- Holds four glued magnets on a motor's rotor should the glue or a magnet crack, and keeps chips out of the air gap.
- Magnets: 4.6 g each, outer radius 13.1 mm, centre of mass near radius 11.1.
- They lie between two end discs, 26 mm across. Over both discs the pack is 19.1 mm long.
- It turns in a stator bore of 28 mm; every tenth of a millimetre added to the gap costs torque.
- Speed up to 4,700 rpm, winding beside it up to 130 °C.
- It must not carry flux from pole to pole.
- Production: 20,000 a year.

Everything here lies in the magnetic gap, so the wall should be as thin as can be handled, and non-magnetic. Drawn tube in stainless 304 with a 0.2 mm wall, cut to length, needs no forming tool. It is ordered annealed after the last draw, because cold drawing leaves 304 slightly magnetic.

- Each magnet pulls outward with 0.0046 × 492² × 0.0111 = 12 N at 4,700 rpm. Spread round the ring, the four give about 8 N of tension on 3.8 mm² of wall, or 2 MPa. Strength does not set the wall.
- The outside is 26.9 mm, which leaves 0.55 mm of air to the stator.
- The bore is 26.5 mm: 0.15 mm a side for glue over the magnets, so the sleeve slides on without scraping them.
- It is 19.1 mm long and covers the rims of both discs, which closes the magnets in at the ends.

CAD program (CadQuery, mm):

```python
"""Rotor sleeve."""

import cadquery as cq

SHEET_T, SHEETS = 0.35, 46  # the rotor's core, between the discs, is stacked from sheets to its height +-0.2, with more or fewer of them as the strip runs
SLEEVE_D, SLEEVE_T = 26.9, 0.2
DISC_T = 1.5
STACK_L = SHEETS * SHEET_T
SLEEVE_L = STACK_L + 2 * DISC_T
d = SLEEVE_D
bore = SLEEVE_D - 2 * SLEEVE_T
length = SLEEVE_L

result = cq.Workplane("XY").circle(d / 2).circle(bore / 2).extrude(length)
```
